Please close the lowest front opening of a robot's rib box. Behind it a motor-driven slider runs up and down, so fingers must stay out, while the motor's warm air must get through.

The box has two side plates, each 4 mm thick, 54 mm apart over their outer faces. Their front edges form a straight, flat seat 51.5 mm long. Measured from its lower corner, each edge has M2.5 threads, 5 mm deep, at 8 and 44 mm. At the upper corner the edge changes direction and a cross bar begins, so stay off that corner. The slider's path lies 6 mm behind the edge at the lower corner and 22 mm at the upper one. Screws are M2.5x6 button heads. The panel carries no load but a hand's push and comes off for service.

Two to a robot, 40 a year. It is seen from the front.

Nothing here needs a fold, so the panel is a flat piece of 2 mm 5052, finished by the laser in one cut and tumbled to take the edges off. With 2 mm under the head, an M2.5x6 screw has 4 mm in its thread.

It is 57 mm wide, 1.5 mm over each side plate, which hides their edges. It starts 1 mm above the lower corner and ends 2 mm short of the upper one, clear of the bar. The corners are rounded to 2 mm.

Four upright slots, 3.8 mm wide and 37 long, open about a fifth of the surface to the air. Fingertips set their width: ISO 13857 asks 10 mm between a slot of over 4 and up to 6 mm and the danger, and at the slots' lower ends the slider passes only 8 mm behind the panel. Up to 4 mm of width, 2 mm of distance is enough, and 3.8 mm leaves the laser 0.2 mm to stray. The slots' corners are rounded to 1.8 mm. The slots stay between the side plates, 10 mm apart, and the bars left between them are 6.2 mm wide. The screw holes lie 50 mm apart, over the middles of the plates.

CAD program (CadQuery, mm):

```python
"""Lower panel."""

import math
import cadquery as cq

CLEAR = {2: 2.4, 2.5: 2.9, 3: 3.4, 4: 4.5, 5: 5.5, 6: 6.6, 8: 9}  # ISO 273
RIB_W, RIB_T, PANEL_T = 54, 4, 2
RIB_FRONT = [(-76, -275), (-92, -226), (-97, -201), (-112, -113), (-112, -87), (-75, 10), (-75, 31)]
LOWER_SCREWS = (8, 44)

LOWER_L = math.dist(RIB_FRONT[0], RIB_FRONT[1])


def panel_holes(ys, sides=(-1, 1)):
    return [(s * (RIB_W - RIB_T) / 2, y) for s in sides for y in ys]


length = LOWER_L
rows = [(7, 44)]
screws = LOWER_SCREWS

panel = (
    cq.Workplane("XY", origin=(0, 1, 0))
    .box(RIB_W + 3, length - 3, PANEL_T, centered=(True, False, False))
    .edges("|Z")
    .fillet(2)
)

for low, high in rows:
    windows = (
        cq.Workplane("XY")
        .pushPoints([(x, (low + high) / 2) for x in (-15, -5, 5, 15)])
        .rect(2 * 1.9, high - low)  # under 4 mm wide, to keep fingertips out
        .extrude(PANEL_T)
        .edges("|Z")
        .fillet(1.8)
    )
    panel = panel.cut(windows)

result = (
    panel.faces(">Z")
    .workplane(origin=(0, 0, PANEL_T))
    .pushPoints(panel_holes(screws))
    .hole(CLEAR[2.5])
)
```
